A standing dinosaur figure is bolted to its base at the ankles. This is the leg's half of that joint.

Datum is the ankle's upright axis, x forward. From above comes the leg, a 48.3 × 3.5 mm steel pipe, upright and centred. Below is a flat steel plate with four tapped M12 holes at x = ±60 and y = ±40, and a 32 mm hole in the middle. A 13 mm cable loom passes up through that hole into the pipe. The part sits in an opening in the surrounding rock, 164 × 124 mm with 20 mm corners, and its top is level with the rock.

When a visitor hangs on the tail, each leg bends fore and aft with up to 740 N m at the ankle. Both legs take the same part: 60 a year. Bolts go in from above, past the pipe.

Bending at the ankle decides this part. Across the 120 mm between bolt rows, 740 N m becomes 6.2 kN on one row. That row lies 36 mm from the pipe's wall, so the plate sees 220 N m along the pipe's edge. In 8 mm mild steel, 120 mm wide, this gives 220,000 / (120 × 8² / 6) = 172 MPa. At 6 mm it would be 306 MPa, past the 235 MPa yield.

The plate is laser-cut to 160 × 120 mm, with its long side fore and aft to match the bolts. Its 20 mm corners follow the rock's opening with 2 mm to spare all round. The pipe is welded upright on top.

Four 13.5 mm holes give the M12 bolts some play, which helps when two welded legs must meet one base. The 32 mm hole in the middle carries on the loom's way into the pipe's 41 mm bore.

The model, in build123d:

```python
"""Sole plate."""

from build123d import *

LOOM_HOLE_D = 32
SOLE, SOLE_BOLTS, SOLE_T = (160, 120), (120, 80), 8


def corners(size, centre=(0, 0)):
    return [(centre[0] + a * size[0] / 2, centre[1] + b * size[1] / 2) for a, b in ((1, 1), (-1, 1), (-1, -1), (1, -1))]


def plate(outline, radius, thickness, *holes):
    """A plate on z = 0; each entry of holes is a diameter and its places."""
    with BuildPart() as part:
        with BuildSketch() as flat:
            Polygon(*outline, align=None)
            fillet(flat.vertices(), radius)
        extrude(amount=thickness, dir=(0, 0, 1))
        for d, places in holes:
            with Locations(*places):
                Hole(d / 2)
    return part.part


result = plate(corners(SOLE), 20, SOLE_T, (13.5, corners(SOLE_BOLTS)), (LOOM_HOLE_D, [(0, 0)]))
```
